Each driven conveyor roller is a steel tube, 50 mm outside and 46 mm inside, and needs a shaft end. Measured outward from the tube's end, a sprocket with a plain 20 mm bore, chamfered 1.2 mm at the end toward the tube, and a 28 mm hub, 25 mm long, has its teeth at 24 mm; a bearing's inner ring, 17 mm bore, lies from 42 to 72 mm, with the balls at 54 mm. If a roller jams, its sprocket sees 44 N m, and on the others the two chain runs pull down with up to 4.4 kN together; the bearing also carries 0.7 kN of pallet. Sprocket and tube are weldable steel. 216 are needed a year.

The part steps down from tube to sprocket to bearing, so it is turned in one piece. S355 welds well and is stronger than the tube.

A 45.9 mm plug goes 12 mm into the tube and stands out 2 mm, which gives a clean face: the tube is welded to its rim and the sprocket's hub to its front. The welds carry the torque, so no key weakens the shaft.

The seat is 19.95 mm and runs on to 41 mm, past the sprocket. The hub is fast only at the plug and has play on the seat, so the shaft may have to carry the bending alone back to the first fillet, 51 mm from the bearing's balls: 5.0 kN × 51 mm / 779 mm³ = 327 MPa, and only when a roller jams. S355 bar of this thickness yields at 335 MPa, so it holds with almost nothing in reserve until the play closes and the hub helps. The 17 mm journal ends at 74 mm, 2 mm beyond the ring.

Fillets of 1 mm at both steps soften the notches; the second ends where the bearing's ring begins.

The model, in OpenSCAD:

```openscad
// Drive stub.

$fn = 96;

ROLLER_D = 50;
ROLLER_WALL = 2;
ROLLER_RIGHT = 706;
UNIT_X = 760;
UNIT_RING = [-12, 18];
STUB_D = 17;
STUB_PLUG = 12;
STUB_END = 780;
// the sprocket's seat, and the plug's face that its hub is welded to
STUB_SEAT = 20;
STUB_FACE = 2;
STUB_FILLET = 1;

plug = ROLLER_D / 2 - ROLLER_WALL - 0.05;
seat = (STUB_SEAT - 0.05) / 2;
seat_end = UNIT_X + UNIT_RING[0] - STUB_FILLET - ROLLER_RIGHT;
journal = STUB_D / 2;
journal_end = STUB_END - ROLLER_RIGHT;

// The fillet at a step's root, from the shoulder up to the step's side.
function root_fillet(r, z, radius) = [
    for (a = [270 : -360 / $fn : 180])
        [r + radius + radius * cos(a), z + radius + radius * sin(a)]
];

// About the tube's end: a plug inside it, then steps down to the journal.
module stub_profile() {
    polygon(concat(
        [
            [0, -STUB_PLUG],
            [plug - 1, -STUB_PLUG],
            [plug, 1 - STUB_PLUG],
            [plug, STUB_FACE - 1],
            [plug - 1, STUB_FACE]
        ],
        root_fillet(seat, STUB_FACE, STUB_FILLET),
        [[seat, seat_end]],
        root_fillet(journal, seat_end, STUB_FILLET),
        [
            [journal, journal_end - 1],
            [journal - 1, journal_end],
            [0, journal_end]
        ]
    ));
}

module drive_stub() {
    rotate_extrude() stub_profile();
}

drive_stub();
```
